Two stop screws on each swivel drive, M16 x 1, are trimmed by hand and must then stay put under repeated blows of 2.6 kN, which calls for 2,000 locking nuts a year. Each nut tightens against the flat end of a steel holder, from which the screw stands out between 6 and 11 mm depending on its setting; the screw's axis runs parallel to a flat scale face and only 13 mm above it, and the nut has to turn there freely with an open spanner.

The scale face sets the size across flats. A 24 mm hexagon, usual for M16, measures 27.7 mm over its corners and would need 13.9 mm of height where there are 13. A 20 mm hexagon needs 11.5 mm, turns with 1.5 mm to spare, and still has 2 mm of wall outside the thread.

The height is 6 mm, so the nut never stands beyond the screw's end, even at its innermost setting. The countersink at each end runs 1 mm deep before it meets the thread's 14.9 mm core, which leaves just under four full turns of thread in the nut.

Hexagon bar in free-cutting steel already has the flats. Each nut is sawn off, faced, drilled and tapped on the lathe, then zinc plated. Both ends of the thread are countersunk to 17 mm, so it starts easily and either face can go against the holder.

CAD program (FreeCAD, mm):

```python
"""Lock nut."""

import math
import FreeCAD as App
import Part
from FreeCAD import Vector

EDGE = 0.5
STOP_D = 16
LOCK_NUT_AF = 20
LOCK_NUT_H = 6


def sunk(d, point, direction):
    return Part.makeCone(d / 2, 0, d / 2, point, direction)


corner_r = LOCK_NUT_AF / 2 / math.cos(math.radians(30))
corners = [
    Vector(corner_r * math.cos(math.radians(60 * i)), corner_r * math.sin(math.radians(60 * i)), 0)
    for i in range(6)
]
hexagon = Part.Face(Part.makePolygon(corners + corners[:1]))

nut = hexagon.extrude(Vector(0, 0, LOCK_NUT_H))
nut = nut.cut(Part.makeCylinder(STOP_D / 2, LOCK_NUT_H + 2, Vector(0, 0, -1)))
nut = nut.cut(sunk(STOP_D + 2 * EDGE, Vector(0, 0, LOCK_NUT_H), Vector(0, 0, -1)))
nut = nut.cut(sunk(STOP_D + 2 * EDGE, Vector(0, 0, 0), Vector(0, 0, 1)))

result = nut
Part.show(result)
```
